- Fastest wheel of a counter: shows the last figure, 0 to 9, at least 4 mm high, with a scale of 100 parts. Once a turn it moves the next wheel on; otherwise it locks it. 2,000 rpm.
- Datum: a plate's face, on a 1.5 mm steel axle.
- Drive: 28-tooth idler, module 0.4, 20°, shift −0.3, axis 8 mm away, teeth 0.1 to 1.6 mm from the plate; its hub ends at 1.9.
- Window: 7.76 mm from the axle.
- Next stage: a fixed disc starts at 7.7 mm. Through it reaches a nine-tooth pinion, module 0.4, shift 0.4, 4.5 mm across, axis 4.2 mm from the axle, end at 6.0. Up to 6.85 only every third tooth is present. It must turn three teeth per carry.
- Greased, 70 °C; 50,000 a year.

I mould it in acetal as one piece: gear, drum and carry. The 8 mm centre distance asks for 12 teeth, shifted by 0.3 against undercut.

The drum is 14.8 mm across, so each figure gets 4.65 mm and the window is 0.36 mm away. It is 5.5 wide: the ticks take up to 1.5 and leave 4 for the figure.

The far face is hollowed in two steps, each 0.85 deep. The inner step is a smooth bore of radius 5.78. Two of the pinion's long teeth lie against it, reaching 5.75, and the third cannot swing past, since it needs 6.45 mm. One notch lets it through. In the outer step two driving teeth stand beside the notch and turn the pinion.

Behind these steps the drum is cored out to a 1.1 mm floor, to even the walls. A narrow ring is left standing for the pinion's end to run on. The axle bore is 1.55.

The model, in CadQuery:

```python
"""Fine wheel. z = 0 is the drum's face on the gear's side, 2.1 mm from the plate; the gear reaches down to z = -2, 0.1 mm from the plate.

The figures, which are hot stamped on the drum, are left off.
"""

from math import acos, cos, pi, radians, sin, tan
import cadquery as cq

thin_wall = 1.1
end_play = 0.1
counter_play = 0.05
gate_seat_d, gate_seat_h = 1, 0.5  # sinks a gate's mark below a running face
module, pressure_angle, backlash, shift = 0.4, radians(20), 0.05, 0.3
fine_teeth = 12
wheel_d, wheel_w, wheel_pitch, fine_w = 14.8, 4.2, 5, 5.5
ticks, tick_w, tick_depth, tick_l, long_tick_l = 100, 0.2, 0.15, 1, 1.5
ring_teeth = 30
pinion_teeth = 9
carry_shift = 0.4
ring_tip_r = 5.8
ring_root_r = 6.6
lock_r = 5.78
notch_room = 0.07
web = 0.8
lock_w = 0.85
segment_w = 0.85
hub_d = 3.2
axle_d = 1.5
wheel_gap = wheel_pitch - wheel_w
pinion_offset = module * (ring_teeth - pinion_teeth) / 2
carrier_xs = (-wheel_pitch, 0, wheel_pitch)
fine_x = carrier_xs[0] - wheel_gap / 2 - fine_w
wheel_gate = (1.2, 0)
plate_x = 13
gear_x = end_play - plate_x


def level(z):
    return cq.Workplane("XY", origin=(0, 0, z))


def polar(r, angle):
    return r * cos(angle), r * sin(angle)


def involute(count, shift, tip, thinner):
    """The upper flank of a tooth on +x, as radii and angles from the base circle to the tip."""
    pitch_r = module * count / 2
    base_r = pitch_r * cos(pressure_angle)
    half = (module * (pi / 2 + 2 * shift * tan(pressure_angle)) - thinner) / (2 * pitch_r) + tan(pressure_angle) - pressure_angle
    flank = []
    for k in range(5):
        r = base_r + (tip - base_r) * (k / 4) ** 2
        roll = acos(base_r / r)
        flank.append((r, half - tan(roll) + roll))
    return flank


def toothed(height, count, shift, tip=None, root=None, thinner=backlash / 2, every=1):
    """An involute gear, extruded from z = 0, with a tooth on +x."""
    pitch_r = module * count / 2
    tip, root = tip or pitch_r + module * (1 + shift), root or pitch_r - module * (1.25 - shift)
    flank = [polar(r, angle) for r, angle in involute(count, shift, tip, thinner)]
    other_flank = [(x, -y) for x, y in reversed(flank)]
    x, y = flank[0]
    tooth = (
        cq.Workplane()
        .moveTo(root / 2, 0)
        .lineTo(0.7 * x, 0.7 * y)
        .lineTo(x, y)
        .spline(flank[1:], includeCurrent=True)
        .threePointArc((tip, 0), other_flank[0])
        .spline(other_flank[1:], includeCurrent=True)
        .lineTo(0.7 * x, -0.7 * y)
        .close()
        .extrude(height)
        .val()
    )
    teeth = cq.Workplane().polarArray(0, 0, 360, count // every).eachpoint(lambda loc: tooth.moved(loc))
    return cq.Workplane().circle(root).extrude(height).union(teeth)


def driving_tooth():
    """The driving tooth above the notch, running on outwards into the rim."""
    near = involute(ring_teeth, carry_shift, ring_root_r, -notch_room)
    far = [
        (r, 2 * pi / ring_teeth - angle)
        for r, angle in reversed(involute(ring_teeth, carry_shift, ring_root_r, -backlash / 2))
    ]
    return (
        cq.Workplane()
        .moveTo(*polar(*near[0]))
        .spline([polar(*p) for p in near[1:]], includeCurrent=True)
        .lineTo(*polar(wheel_d / 2, near[-1][1]))
        .lineTo(*polar(wheel_d / 2, far[0][1]))
        .lineTo(*polar(*far[0]))
        .spline([polar(*p) for p in far[1:]], includeCurrent=True)
        .close()
        .extrude(segment_w)
        .cut(cq.Workplane().circle(ring_tip_r).extrude(segment_w))
    )


def drum(width):
    """A wheel's drum. Its upper face is hollowed to a locking bore with one notch, and a wider bore that leaves two driving teeth."""
    foot_r = wheel_d / 2 - width * tan(radians(0.5))
    body = (
        cq.Workplane("XZ")
        .polyline([(0, 0), (foot_r, 0), (wheel_d / 2, width), (0, width)])
        .close()
        .revolve(360, (0, 0), (0, 1))
    )
    tooth = driving_tooth()
    segment = (
        cq.Workplane()
        .circle(ring_root_r)
        .extrude(segment_w)
        .rotate((0, 0, 0), (0, 0, 1), 180 / ring_teeth)  # puts the bore's seam inside a driving tooth
        .cut(tooth)
        .cut(tooth.mirror("XZ"))
        .cut(cq.Workplane().circle(hub_d / 2).extrude(segment_w))
    )
    lock = toothed(
        lock_w, ring_teeth, carry_shift, ring_root_r, lock_r, -notch_room, every=ring_teeth
    ).cut(cq.Workplane().circle(hub_d / 2).extrude(lock_w))
    return (
        body
        .cut(segment.translate((0, 0, width - segment_w)))
        .cut(lock.translate((0, 0, width - segment_w - lock_w)))
    )


wheel = drum(fine_w)

# cored out, but for a ring on which the pinion's end runs
core_h = fine_w - segment_w - lock_w - thin_wall
for outer_r, inner_r in ((lock_r, pinion_offset + web / 2), (pinion_offset - web / 2, hub_d / 2)):
    wheel = wheel.cut(level(thin_wall).circle(outer_r).circle(inner_r).extrude(core_h))

wheel = wheel.union(toothed(gear_x - fine_x, fine_teeth, shift))

for count, length in ((ticks, tick_l), (ticks // 5, long_tick_l)):
    wheel = wheel.cut(
        cq.Workplane()
        .polarArray(wheel_d / 2, 0, 360, count)
        .box(2 * tick_depth, tick_w, length, centered=(True, True, False), combine=False)
    )

wheel = wheel.cut(cq.Workplane().circle((axle_d + counter_play) / 2).extrude(2 * fine_w, both=True))
wheel = wheel.cut(
    level(gear_x - fine_x).moveTo(*wheel_gate).circle(gate_seat_d / 2).extrude(gate_seat_h, both=True)
)

result = wheel
```
